Four brackets per gripper, 4,000 a year, hang two clamping jaws from linear guide carriages on a robot whose payload is nearly used up, so every gram counts. The datum is the corner where the carriage's underside meets the plane of the jaw's inner face, the one toward the cans: the carriage, 44 mm wide, has four blind M5 threads only 6 mm deep, at ±16 mm across and 25 and 75 mm inward of that plane, over the cans, while the jaw has M5 threads 12 mm deep at ±15 mm across and 30 and 64 mm down. Clamping bends each bracket with 170 N m, at every pick, and the cans may drip.

The bracket is a right-angled knee that has to be stiff and light. It is 6061-T6, sawn from 44.45 x 76.2 mm flat bar, 95 mm long, with one end mitred at 45°. The jaw's seat is milled square, and a pocket on each side leaves a 12 mm web between two 11 mm legs. Anodising keeps it from corroding.

The web joins the legs over their whole depth. Just under the top leg it is 84 mm deep, and 170 N m gives only 12 MPa there. The open pockets also leave room for the screw heads and a key.

The leg's 11 mm suits the shallow threads: a 16 mm screw reaches 5 of their 6 mm. The farthest screws carry about 1.1 kN each, on the carriage and on the jaw, well under an M5 screw's preload. All eight holes are 5.5 mm.

CAD program (build123d, mm):

```python
"""Jaw bracket."""

import math
from collections import namedtuple
from build123d import *

LEAD_IN = 0.8
CUTTER = 19.05
BULL_NOSE = 2.286
PITCH = {3: 0.5, 4: 0.7, 5: 0.8, 6: 1, 8: 1.25, 10: 1.5, 12: 1.75, 16: 2, 20: 2.5, 24: 3}
CLEAR = {3: 3.4, 4: 4.5, 5: 5.5, 6: 6.6, 8: 9, 10: 11, 12: 13.5, 16: 17.5, 20: 21, 24: 28}
PX = (1, 0, 0)
PY = (0, 1, 0)
PZ = (0, 0, 1)
SIDES = (-1, 1)  # left, right


def polar(radius, angle, x=0, y=0):
    return x + radius * math.cos(math.radians(angle)), y + radius * math.sin(math.radians(angle))


def corners(x, y):
    return [(x, y), (-x, y), (-x, -y), (x, -y)]


def outline(circles, inset=0, plane=Plane.XY):
    """The face inside a belt laid anticlockwise round circles (x, y, radius); a negative radius is a hollow, 0 a sharp corner."""
    circles = [(x, y, r - inset if r else 0) for x, y, r in circles]
    runs = []
    for (x0, y0, r0), (x1, y1, r1) in zip(circles, circles[1:] + circles[:1]):
        normal = math.degrees(math.atan2(y1 - y0, x1 - x0) - math.acos((r0 - r1) / math.hypot(x1 - x0, y1 - y0)))
        runs.append((polar(r0, normal, x0, y0), polar(r1, normal, x1, y1), normal))
    with BuildSketch(plane) as sketch:
        with BuildLine():
            for (x, y, r), before, after in zip(circles, runs[-1:] + runs, runs):
                if r:
                    sweep_angle = (after[2] - before[2]) % 360 - 360 * (r < 0)
                    ThreePointArc(before[1], polar(r, before[2] + sweep_angle / 2, x, y), after[0])
                Line(after[0], after[1])
        make_face()
    return sketch.sketch.face()


def box_of(x0, y0, x1, y1, r):
    return [(x0 + r, y0 + r, r), (x1 - r, y0 + r, r), (x1 - r, y1 - r, r), (x0 + r, y1 - r, r)]


def slot_of(x, y, length, width, slant=0):
    return [(*polar(end * (length - width) / 2, slant, x, y), width / 2) for end in SIDES]


def turned(profile):
    """A round body about z from its half section, as (diameter, z)."""
    with BuildPart() as body:
        with BuildSketch(Plane.XZ):
            with BuildLine():
                Polyline([(d / 2, z) for d, z in profile], close=True)
            make_face()
        revolve(axis=Axis.Z)
    return body.part


Cut = namedtuple("Cut", "kind label mouths way d depth cored through", defaults=(0, False))


def tap_drill(d):
    return {8: 6.8, 12: 10.2}.get(d, d - PITCH[d])


def swarf(cut):
    """What one feature takes away, with its mouth at the origin and looking up."""
    if cut.kind == "slot":
        return Solid.extrude(outline(slot_of(0, 0, *cut.d)), (0, 0, -cut.depth))
    if cut.kind == "recess":
        return Solid.revolve(outline(box_of(cut.cored / 2, -cut.depth, cut.d / 2, cut.depth, BULL_NOSE), plane=Plane.XZ), 360, Axis.Z)
    if isinstance(cut.d, tuple):
        return Solid.extrude(outline(box_of(-cut.d[0] / 2, -cut.d[1] / 2, cut.d[0] / 2, cut.d[1] / 2, CUTTER / 2)), (0, 0, cut.depth))
    if cut.kind in ("seat", "ream"):
        return turned([(0, 0), (cut.d + 2 * LEAD_IN, 0), (cut.d, -LEAD_IN), (cut.d, -cut.depth), (0, -cut.depth)])
    if cut.kind == "tap" and not cut.through:
        core, floor = tap_drill(cut.d), -cut.depth - 2 * PITCH[cut.d]
        return turned([(0, 0), (cut.d, 0), (cut.d, -cut.depth), (core, -cut.depth), (core, floor), (0, floor - 0.3 * core)])
    end = cut.depth if cut.kind in ("face", "spot") else -cut.depth
    tip = 0.3 * cut.d * (cut.kind == "drill" and not cut.through)
    return turned([(0, 0), (cut.d, 0), (cut.d, end), (0, end - tip)])


def across(way):
    """The direction of a rectangular face's length."""
    return PX if way[0] == 0 else PY if way[1] == 0 else PZ


def machine(cuts):
    """Cuts faces, seats, grooves and holes in the part that is being built."""
    add([Plane(mouth, across(cut.way), cut.way).location * shape for cut in cuts for shape in [swarf(cut)] for mouth in cut.mouths], mode=Mode.SUBTRACT)


def at_z(points, z, x=0, y=0):
    return [(x + u, y + v, z) for u, v in points]


CARRIAGE_Y = 115
JAW_Y = 165
KNEE_BAR, KNEE_LENGTH, KNEE_LEG, KNEE_WEB, KNEE_BOLTS = (44.45, 76.2), 95, 11, 12, [(s * 15, -z) for s in SIDES for z in (30, 64)]
CARRIAGE_BOLTS = corners(16, 25)
KNEE_TOP_BOLTS = [(x, CARRIAGE_Y - JAW_Y + y) for x, y in CARRIAGE_BOLTS]
KNEE_CUTS = [*[Cut("face", "pocket beside the web", [(s * KNEE_WEB / 2, -KNEE_LEG - 44, -KNEE_LEG - 40)], (s, 0, 0), (88, 80), (KNEE_BAR[0] - KNEE_WEB) / 2) for s in SIDES],
             Cut("drill", "carriage screws", at_z(KNEE_TOP_BOLTS, 0), PZ, CLEAR[5], KNEE_LEG, through=True),
             Cut("drill", "jaw screws", [(x, 0, z) for x, z in KNEE_BOLTS], PY, CLEAR[5], KNEE_LEG, through=True)]

width, height = KNEE_BAR
with BuildPart() as knee:
    with BuildSketch(Plane.YZ):
        Polygon((0, 0), (-KNEE_LENGTH, 0), (height - KNEE_LENGTH, -height), (0, -height), align=None)
    extrude(amount=width / 2, both=True)
    machine(KNEE_CUTS)

result = knee.part
```
